Two sliders in a toy rock its legs, and must move in opposite directions from one turning shaft. Each is driven by one of these.

- The shaft is 2 mm steel, knurled here. The datum is the plane midway between the sliders.
- Each slider is of acetal, 3 mm thick, from 2.9 to 5.9 mm on its side of the datum, and has an open fork 11.2 mm wide.
- Stroke: 3 mm each way, the two exactly half a turn apart. Operators press the parts on by hand and have no way to measure an angle.
- On one side a collar on the shaft, 2.9 mm across, begins at 5.9 mm and is the end stop.
- If a child holds a leg, the slider pushes back with about 21 N at 2.7 turns a second or less.
- 200,000 a year, two to a toy.

The half turn is the difficult requirement, so the parts set it themselves. Each hub reaches the datum plane and ends there in half a dog: one half stands 1 mm past the plane, the other is cut back by 1 mm. Two identical parts put face to face fit only when they are half a turn apart. Pressed up to the collar, they also set their own spacing.

The disc is 11 mm across and 3 mm thick, centred 3 mm off the shaft, which leaves about 1.5 mm of plastic at the thin side of the bore. It touches the fork's flat side along a line 3 mm long. For acetal on acetal the contact modulus is 2800 MPa / (2 x (1 - 0.35²)) = 1600 MPa, so the pressure peaks at √(21 N x 1600 MPa / (π x 5.5 mm x 3 mm)) = 25 MPa. Acetal yields at about 65 MPa and bears that, but two acetal parts squeak and wear when they rub dry, so the fork must be greased.

A 4 mm pocket, 1.8 mm deep, thins the heavy side from within, so that it cools more evenly and stays round. The bore is 1.93 mm for the press on the knurl, with lead-ins at both ends.

CAD program (build123d, mm):

```python
"""Eccentric."""

import math
from functools import cache
from build123d import *

DRAFT = 0.7
SHAFT_TIGHT = 1.93
THROW = 3
ECCENTRIC_D = 11
SLIDER_Y = 4.4
SLIDER_T = 3
DOG = 1


def lean(depth, draft=DRAFT):
    return abs(depth) * math.tan(math.radians(draft))


def path(points, plane=Plane.XY, close=True):
    """Lines through the points; an entry of four numbers is an arc through the first two to the last two."""
    at, edges = lambda p: plane.from_local_coords((p[-2], p[-1], 0)), []
    for a, b in zip(points, points[1:] + points[:close]):
        edges.append(Edge.make_three_point_arc(at(a), at(b[:2]), at(b)) if len(b) == 4 else Edge.make_line(at(a), at(b)))
    return Wire(edges)


def post(x, y, d, root, tip, draft=DRAFT):
    """A drafted boss or cored hole along z, d across at its tip."""
    plane = Plane((x, y, root), x_dir=(1, 0, 0), z_dir=(0, 0, tip - root))
    return Solid.make_cone(d / 2 + lean(tip - root, draft), d / 2, abs(tip - root), plane) if draft else Solid.make_cylinder(d / 2, abs(tip - root), plane)


def pad(x0, x1, y0, y1, root, tip, radius=0, draft=DRAFT):
    """A drafted rib, block or pocket along z, of these sizes at its tip."""
    wires = []
    for z, more in ((root, lean(tip - root, draft)), (tip, 0)):
        wire = Wire.make_rect(abs(x1 - x0) + 2 * more, abs(y1 - y0) + 2 * more, Plane(((x0 + x1) / 2, (y0 + y1) / 2, z)))
        wires.append(Face(wire).fillet_2d(radius + more, wire.vertices()).outer_wire() if radius else wire)
    return Solid.make_loft(wires, ruled=True)


def turned(profile, axis, plane):
    return Solid.revolve(Face(path(profile, plane)), 360, axis)


def bore(d, z0, z1):
    """A shaft's hole with a lead-in at each end."""
    return turned([(0, z0), (d / 2 + 0.2, z0), (d / 2, z0 + 0.3), (d / 2, z1 - 0.3), (d / 2 + 0.2, z1), (0, z1)], Axis.Z, Plane.XZ)


@cache
def make_eccentric():
    """Two of them meet hub to hub at z = 0, the plane midway between the sliders, where their dogs clock them half a turn apart; z runs outward."""
    face = SLIDER_Y + SLIDER_T / 2
    with BuildPart() as eccentric:
        with BuildSketch(Plane.XY.offset(face - SLIDER_T)):
            with Locations((THROW, 0)):
                Circle(ECCENTRIC_D / 2)
        extrude(amount=SLIDER_T)
        add(post(0, 0, 4.8, face - 1, -DOG))
        add([pad(-4, 0.05, -4, 4, -DOG - 1, DOG, draft=0), bore(SHAFT_TIGHT, -DOG, face), post(THROW + 1.8, 0, 4, face - 4, face - 1.2)], mode=Mode.SUBTRACT)
    return eccentric.part


result = make_eccentric()
```
